- Rear length of the housing of a bench drive unit for catheters; it covers feed motors and electronics.
- Datum: x from the housing's front end, y from its middle, z from the table.
- Stands on a base plate at z 10. The plate's edge lies at y ±66 up to x 375 and at ±101 from x 437 to 570; the rear end is at x 582.
- M3 screws come up through the plate at (295, ±60), (456, ±94) and (548, ±94).
- Bonded to the front length on a plane leaning 71° through x 284, z 65.5, where the section is 154 wide and reaches up to z 119.5. Inside each side a tongue of the front length, 1.7 thick, laps 5 past that plane from z 11 to 102, with 0.3 for glue.
- A removable cover takes over behind x 470 above z 33, with a tongue to x 442. Its edge needs support.
- A 58 wide cartridge, reaching back to x 386, lifts out through the top.
- Sockets and fan at the rear, y ±55, up to z 70, on a panel 124 wide that reaches up to z 78, its outer face at x 572; cooling air enters at the sides.
- 10 a year. The printer takes 350 mm; no moulds.

Ten a year can't carry a mould, so the shell is printed in PA12 powder, which needs no supports under the flare and ledges. The slanted joint leaves 313 mm of length, inside the 350 mm printer. Walls are 3 mm.

The sides follow the base plate: narrow beside the carriages, then flared to 202 mm. The top opening is 68 mm wide and ends at x 397, which leaves the cartridge 5 mm at each side and 11 mm behind.

Six 9 mm bosses stand over the plate's screws. Each takes a heat-set M3 insert in a 4 mm hole, with 2.5 mm of nylon round it. Along the cover's edge runs a ledge 2 mm thick that reaches 5 mm past the shell's edge, with a 0.4 mm seam for paint and print scatter. The low rear wall is left open over 116 mm, for sockets and fan. Six slots 3.2 mm wide in each side let air in.

The model, in build123d:

```python
"""Shell rear."""

import math
from functools import cache
from build123d import *

FOOT_H = 4
BASE_T = 6
BASE_TOP = FOOT_H + BASE_T
WALL = 3
LENGTH, HEIGHT = 582, 119.5
CROWN_R = 372
PANEL_Y, SKIRT_Y, RECESS_Y, SCOOP_Y = 77, 73, 66, 64  # half widths: side panel, skirt under it, recess in the skirt, scoop over it
NOSE_R, NOSE_TOP_R, NOSE_LEAN, NOSE_EDGE_R = 26, 36, 13, 9
STEP_Z, STEP_RISE, NOSE_STEP, STEP_END_X = 44, 4, 1.5, 310  # behind the recess the side panel runs down to the base without a step
RECESS_X, RECESS_Z, RECESS_SLOPE, RECESS_R = (75, 381), 36.5, 12.5, 55
SCOOP_X, SCOOP_Z, SHELF_Z, SCOOP_R = 116, 98, 84, 45
HOOD_X, HOOD_Y, HOOD_LEAN = 360, 101, 8
HOOD_EDGE_R, TAIL_R, TAIL_BOW = 12, 30, 14
FLARE_FOOT, FLARE_TOP = ((372, 64), (408, 74), (435, 103)), ((400, 64), (438, 73), (461, 97))  # plan of the flare at the base and at the crown
FLARE_EDGE_R, FLARE_BLEND_R = 6, 25  # the flare's outer edge, and where it leaves the side panel
OPENING_X, OPENING_W, RIM_W, RIM_Z = (31, 397), 68, 3, 113
GROOVE_R, GROOVE_Z = 24, 114.8  # the catheter's way over the nose, in the front length
VENT_X, VENT_Z, VENT_W, VENT_ANGLE = 172, (46, 85), 3.2, 71
VENT_PITCH, VENT_GROUP_PITCH, VENTS, VENT_GROUPS = 8.75, 61, 6, 3
JOINT_X = 284
LAP = 5
LAP_T = 2
COVER_X, COVER_Z, COVER_R, SEAM = 470, 33, 16, 0.4
TONGUE_X, TONGUE_Y, TONGUE_R = 442, (39, 66), 8
WINDOW_W, WINDOW_Z = 116, 72
BOSS_D = 9
BOSS_H = 14
INSERT_D = 4
INSERT_L = 6
REAR_BOSSES = [(x, s * y) for x, y in ((295, 60), (456, 94), (548, 94)) for s in (-1, 1)]
PANEL_X = 572
PANEL_W = 124
DOWN = (0, 0, -1)
FORE = (-1, 0, 0)
LOW, HIGH = (Align.CENTER, Align.CENTER, Align.MIN), (Align.CENTER, Align.CENTER, Align.MAX)


def facing(way, points):
    """Places on a face that looks the given way."""
    return Locations(*[Plane(tuple(p), z_dir=way).location for p in points])


def level(z, points):
    """Points (x, y) at the height z."""
    return [(x, y, z) for x, y in points]


def bore(d, depth, lead_in=0):
    Cylinder(d / 2, depth, align=HIGH, mode=Mode.SUBTRACT)
    if lead_in:
        Cone(d / 2, d / 2 + lead_in, lead_in, align=HIGH, mode=Mode.SUBTRACT)


def slab(x0, x1, y0, y1, z0, z1, mode=Mode.ADD):
    with Locations((x0, y0, z0)):
        Box(x1 - x0, y1 - y0, z1 - z0, align=Align.MIN, mode=mode)


def rounded(corners, mirrored=False):
    """A sketch through corners (u, v) or (u, v, radius); mirrored: they give the half at u > 0."""
    corners = [*corners, *[(-c[0], *c[1:]) for c in corners[::-1]]] if mirrored else corners
    with BuildSketch() as outline:
        area = sum(a[0] * b[1] - b[0] * a[1] for a, b in zip(corners, [*corners[1:], corners[0]]))
        Polygon(*[c[:2] for c in corners[::1 if area > 0 else -1]], align=None)
        for u, v, radius in (c for c in corners if len(c) == 3):
            fillet(outline.vertices().sort_by_distance((u, v, 0))[0], radius)
    return outline.sketch


def crown(inset):
    with BuildPart() as top:
        with Locations((LENGTH / 2, 0, HEIGHT - CROWN_R)):
            Cylinder(CROWN_R - inset, 2 * LENGTH, rotation=(0, 90, 0))
    return top.part


def relief(deep, deep_y, wide, wide_y):
    """A hollow in both sides: a sloping wall from the outline at its floor to the one at its mouth."""
    with BuildPart() as hollow:
        for corners, y in ((deep, deep_y), (wide, wide_y)):
            with BuildSketch(Plane.XZ.offset(y)):
                add(rounded(corners))
        loft(ruled=True)
        mirror(about=Plane.XZ)
    return hollow.part


def trunk(inset):
    """Nose and middle of the housing, with the step, the recess and the scoop in each side."""
    end, shift = COVER_X - 10, 0.45 * inset
    with BuildPart() as body:
        for z, nose, half, r in ((BASE_TOP - inset, 0, SKIRT_Y, NOSE_R), (STEP_Z + shift, NOSE_STEP, SKIRT_Y, NOSE_R), (STEP_Z + STEP_RISE + shift, 0, PANEL_Y, NOSE_R), (HEIGHT + 1, NOSE_LEAN, PANEL_Y, NOSE_TOP_R)):
            with BuildSketch(Plane.XY.offset(z)):
                add(rounded([(nose + inset, inset - half, r - inset), (end, inset - half), (end, half - inset), (nose + inset, half - inset, r - inset)]))
        loft(ruled=True)
        add(crown(inset), mode=Mode.INTERSECT)
        fillet([e for e in body.edges() if e.bounding_box().min.Z > SCOOP_Z and e.bounding_box().min.X < end - 1], NOSE_EDGE_R - inset)
        with BuildSketch(Plane.YZ.offset(STEP_END_X)):
            add(rounded([(SKIRT_Y - inset, BASE_TOP - inset), (PANEL_Y - inset, STEP_Z + STEP_RISE + shift)], mirrored=True))
        extrude(amount=end - STEP_END_X)
        recess = lambda more: [(RECESS_X[0] - 2 * more - 20, -10), (RECESS_X[1] + 1.4 * more + 15, -10), (RECESS_X[1] + 0.7 * more - 22, RECESS_Z + more, RECESS_R * 0.7),
                               (RECESS_X[0] - 0.8 * more + 32, RECESS_Z + more, RECESS_R)]
        add(relief(recess(shift), RECESS_Y - inset, recess(shift + RECESS_SLOPE), PANEL_Y - inset + 0.2), mode=Mode.SUBTRACT)
        scoop = lambda x, z: [(x - 20, HEIGHT + 16), (x + 0.95 * (HEIGHT - z) - 4, z, SCOOP_R), (LENGTH, z), (LENGTH, HEIGHT + 16)]
        add(relief(scoop(SCOOP_X - shift, SCOOP_Z - shift), SCOOP_Y - inset, scoop(SCOOP_X - 13 - shift, SHELF_Z - 1 - shift), PANEL_Y - inset + 1), mode=Mode.SUBTRACT)
    return body.part


@cache
def hood(inset):
    """The wide rear of the housing, before its flare is cut."""
    with BuildPart() as body:
        with BuildSketch(Plane.YZ.offset(HOOD_X)):
            foot, top = HOOD_Y - inset, HOOD_Y - HOOD_LEAN - inset
            add(rounded([(foot + inset * HOOD_LEAN / (HEIGHT - BASE_TOP), BASE_TOP - inset), (top, HEIGHT), (top, HEIGHT + 1)], mirrored=True))
        extrude(amount=LENGTH)
        add(crown(inset), mode=Mode.INTERSECT)
        bow_r = HOOD_Y ** 2 / (2 * TAIL_BOW) + TAIL_BOW / 2
        with Locations((LENGTH - bow_r, 0, 0)):
            Cylinder(bow_r - inset, 4 * HEIGHT, rotation=(0, 0, 180), mode=Mode.INTERSECT)
        fillet([e for e in body.edges() if e.bounding_box().min.Z > SCOOP_Z and e.bounding_box().min.X > COVER_X], TAIL_R - inset)
        fillet([e for e in body.edges() if abs(e.center().Y) > PANEL_Y and e.bounding_box().max.X > COVER_X and e.bounding_box().max.Z > COVER_Z], HOOD_EDGE_R - inset)
    return body.part


def flare(inset):
    """What the flare takes off the front corners of the hood."""
    with BuildPart() as corners:
        for z, line in ((0, FLARE_FOOT), (HEIGHT + 1, FLARE_TOP)):
            a, b, c = [(x + inset * k / 2, y - inset * (1 - k / 4) - 0.2) for k, (x, y) in enumerate(line)]
            with BuildSketch(Plane.XY.offset(z)):
                with BuildLine():
                    ThreePointArc(a, b, c)
                    Polyline(c, (c[0] + 5, HOOD_Y + 10), (HOOD_X - 10, HOOD_Y + 10), (HOOD_X - 10, a[1] - 4), a)
                make_face()
        loft(ruled=True)
        mirror(about=Plane.XZ)
    return corners.part


@cache
def skin(inset):
    """The housing as one solid; with an inset, the room in it."""
    with BuildPart() as body:
        add(hood(inset))
        add(flare(inset), mode=Mode.SUBTRACT)
        in_flare = lambda e: e.geom_type != GeomType.LINE and FLARE_TOP[0][0] - 10 < e.bounding_box().min.X and e.bounding_box().max.X < COVER_X
        fillet([e for e in body.edges() if in_flare(e) and e.bounding_box().max.Z > SCOOP_Z], FLARE_EDGE_R - inset)
        add(trunk(inset))
        fillet([e for e in body.edges() if in_flare(e) and e.bounding_box().size.Z > 20 and e.bounding_box().size.Y < 5], FLARE_BLEND_R + inset)
    return body.part


def cover_zone(grow):
    """Where the rear cover replaces the shell."""
    x, z, far = COVER_X - grow, COVER_Z - grow, LENGTH + 20
    with BuildPart() as zone:
        with BuildSketch(Plane.XZ):
            add(rounded([(x, z, COVER_R + grow), (far, z), (far, 2 * HEIGHT), (x, 2 * HEIGHT)]))
        extrude(amount=2 * HOOD_Y, both=True)
        with BuildSketch(Plane.XY.offset(SCOOP_Z)):
            half = [(TONGUE_X - grow, TONGUE_Y[0] + grow / 2, TONGUE_R + grow), (x, TONGUE_Y[1] + grow / 2, 2 * TONGUE_R - grow), (x, 2 * HOOD_Y), (far, 2 * HOOD_Y)]
            add(rounded([*half, *[(c[0], -c[1], *c[2:]) for c in half[::-1]]]))
        extrude(amount=2 * HEIGHT - SCOOP_Z)
    return zone.part


def ahead_of_joint(x):
    """All that lies ahead of a plane parallel to the vents, which meets the vents' middle height at x."""
    slant = lambda z: x + (z - sum(VENT_Z) / 2) / math.tan(math.radians(VENT_ANGLE))
    with BuildPart() as zone:
        with BuildSketch(Plane.XZ):
            add(rounded([(-10, 0), (slant(0), 0), (slant(2 * HEIGHT), 2 * HEIGHT), (-10, 2 * HEIGHT)]))
        extrude(amount=2 * HOOD_Y, both=True)
    return zone.part


def insert_bosses(points, top):
    with Locations(*level(BASE_TOP, points)):
        Cylinder(BOSS_D / 2, top - BASE_TOP, align=LOW)
    with facing(DOWN, level(BASE_TOP, points)):
        bore(INSERT_D, INSERT_L + 2)


@cache
def whole_shell():
    (x0, x1), half = OPENING_X, OPENING_W / 2
    with BuildPart() as room:
        add(skin(WALL))
        slab(x0 - RIM_W, x1 + RIM_W, -half - RIM_W, half + RIM_W, RIM_Z, HEIGHT, Mode.SUBTRACT)  # rim under the opening
        slab(0, x0, -GROOVE_R * 0.6, GROOVE_R * 0.6, GROOVE_Z - WALL, HEIGHT, Mode.SUBTRACT)  # pad under the groove
    with BuildPart() as shell:
        add(skin(0))
        add(room.part, mode=Mode.SUBTRACT)
        slab(x0, x1, -half, half, SCOOP_Z, HEIGHT + 1, Mode.SUBTRACT)
        with facing(FORE, [(0, 0, GROOVE_Z + GROOVE_R)]):
            bore(2 * GROOVE_R, x0 + 1)
        with BuildSketch(Plane.XZ):
            with Locations(*[(VENT_X + g * VENT_GROUP_PITCH + k * VENT_PITCH, sum(VENT_Z) / 2) for g in range(VENT_GROUPS) for k in range(VENTS)]):
                SlotCenterToCenter((VENT_Z[1] - VENT_Z[0]) / math.sin(math.radians(VENT_ANGLE)), VENT_W, rotation=VENT_ANGLE)
        extrude(amount=HOOD_Y, both=True, mode=Mode.SUBTRACT)
        slab(PANEL_X - 10, LENGTH + 1, -WINDOW_W / 2, WINDOW_W / 2, 0, WINDOW_Z, Mode.SUBTRACT)
    return shell.part


with BuildPart() as lip:  # the ledge under the edge of the rear cover
    add(hood(WALL / 2))
    add(cover_zone(0.5), mode=Mode.SUBTRACT)
    add(hood(WALL + SEAM))
    add(hood(WALL + SEAM + LAP_T), mode=Mode.SUBTRACT)
    add(cover_zone(LAP), mode=Mode.INTERSECT)
    add(cover_zone(-LAP), mode=Mode.SUBTRACT)
    slab(PANEL_X - 20, LENGTH + 1, -PANEL_W / 2 - 2, PANEL_W / 2 + 2, 0, SCOOP_Z, Mode.SUBTRACT)
with BuildPart() as shell:
    add(whole_shell())
    add(ahead_of_joint(JOINT_X), mode=Mode.SUBTRACT)
    add(cover_zone(0), mode=Mode.SUBTRACT)
    add(lip.part)
    insert_bosses(REAR_BOSSES, BASE_TOP + BOSS_H)

result = shell.part
```
